- Joins a robotic hand to its arm. 1,000 a year, dry rooms.
- Datum: the arm's shoulder face and axis.
- Arm side: a spigot 38 mm in diameter and 8 mm high, with four radial M3 threads at 90 degrees, 4.8 mm up. A 3 mm dowel in its end face stands 13 mm off the axis, in line with one thread.
- Hand side: the frame's foot rests 12 mm up. It is 28 mm wide and reaches 5 mm to the dowel's side of the axis and 4 mm to the other. On its width line are M4 threads at ±10 mm and 3.01 mm dowel bores at ±3.5 mm.
- A plastic collar, 52.5 mm inside at its mouth, slips over the hand-side edge and ends 8.5 mm up. The M3 screws must stay reachable with it on.
- Load: 50 N across the axis, 137 mm up.

The part is round about the spigot, so I turn it from 6061-T6 bar, 52 mm in diameter to enter the collar. The bore is 8.5 mm deep, which clears the 8 mm spigot and leaves a 3.5 mm floor.

The load makes 50 x 125 = 6,250 N mm at the foot. Over the shorter 4 mm side, the two M4 screws share about 1,560 N, or 780 N each. Their heads must not touch the spigot, so they are countersunk flush with the floor.

The rim is 7 mm thick. Counterbores 6 mm wide and 3.5 mm deep sink the M3 heads and leave 3.5 mm under them. They end 7.8 mm up, below the collar's edge.

The frame's dowels are a press fit here at 2.98 mm, because they only locate in the foot. The arm's dowel gets a 3.01 mm hole, so the hand comes off freely. A 0.5 mm chamfer leads the spigot in.

CAD program (FreeCAD, mm):

```python
"""Flange."""

import FreeCAD as App
import Part
from FreeCAD import Vector

PIN = 3
TIGHT = -0.02
SLIP = 0.01
FLANGE_D, FLANGE_H = 52, 12
MOUNT_D, MOUNT_DEPTH = 38, 8.5  # takes the arm's 38 mm spigot
MOUNT_Z, MOUNT_CLEAR, MOUNT_HEAD, MOUNT_HEAD_DEPTH = 4.8, 3.4, 6, 3.5  # for four M3 cap screws, which go into the arm's spigot
MOUNT_DOWEL_Y = 13  # a 3 mm dowel in the spigot's face clocks the hand
FOOT_SCREW_X = 10
FOOT_DOWEL_X = 3.5
FOOT_CLEAR, FOOT_SINK, MOUNT_LEAD, FLANGE_EDGES = 4.5, 9, 0.5, (0.4, 0.6)

rim, bore, (lower, upper) = FLANGE_D / 2, MOUNT_D / 2, FLANGE_EDGES
points = [(0, MOUNT_DEPTH), (bore, MOUNT_DEPTH), (bore, MOUNT_LEAD), (bore + MOUNT_LEAD, 0), (rim - lower, 0), (rim, lower), (rim, FLANGE_H - upper), (rim - upper, FLANGE_H), (0, FLANGE_H)]
profile = Part.makePolygon([Vector(x, 0, z) for x, z in points + points[:1]])
flange = Part.Face(profile).revolve(Vector(0, 0, 0), Vector(0, 0, 1), 360)

holes = []
start = Vector(rim + 1, 0, MOUNT_Z)
for angle in (0, 90, 180, 270):
    for diameter, depth in ((MOUNT_CLEAR, 9), (MOUNT_HEAD, MOUNT_HEAD_DEPTH)):
        hole = Part.makeCylinder(diameter / 2, depth + 1, start, Vector(-1, 0, 0))
        hole.rotate(Vector(0, 0, 0), Vector(0, 0, 1), angle)
        holes.append(hole)

for x in (-FOOT_SCREW_X, FOOT_SCREW_X):
    holes.append(Part.makeCylinder(FOOT_CLEAR / 2, FLANGE_H + 1, Vector(x, 0, 0)))
    holes.append(Part.makeCone(FOOT_SINK / 2, FOOT_CLEAR / 2, (FOOT_SINK - FOOT_CLEAR) / 2, Vector(x, 0, MOUNT_DEPTH)))

for x in (-FOOT_DOWEL_X, FOOT_DOWEL_X):
    holes.append(Part.makeCylinder((PIN + TIGHT) / 2, FLANGE_H + 1, Vector(x, 0, 0)))
holes.append(Part.makeCylinder((PIN + SLIP) / 2, FLANGE_H + 1, Vector(0, MOUNT_DOWEL_Y, 0)))

for hole in holes:
    flange = flange.cut(hole)

result = flange.removeSplitter()
Part.show(result)
```
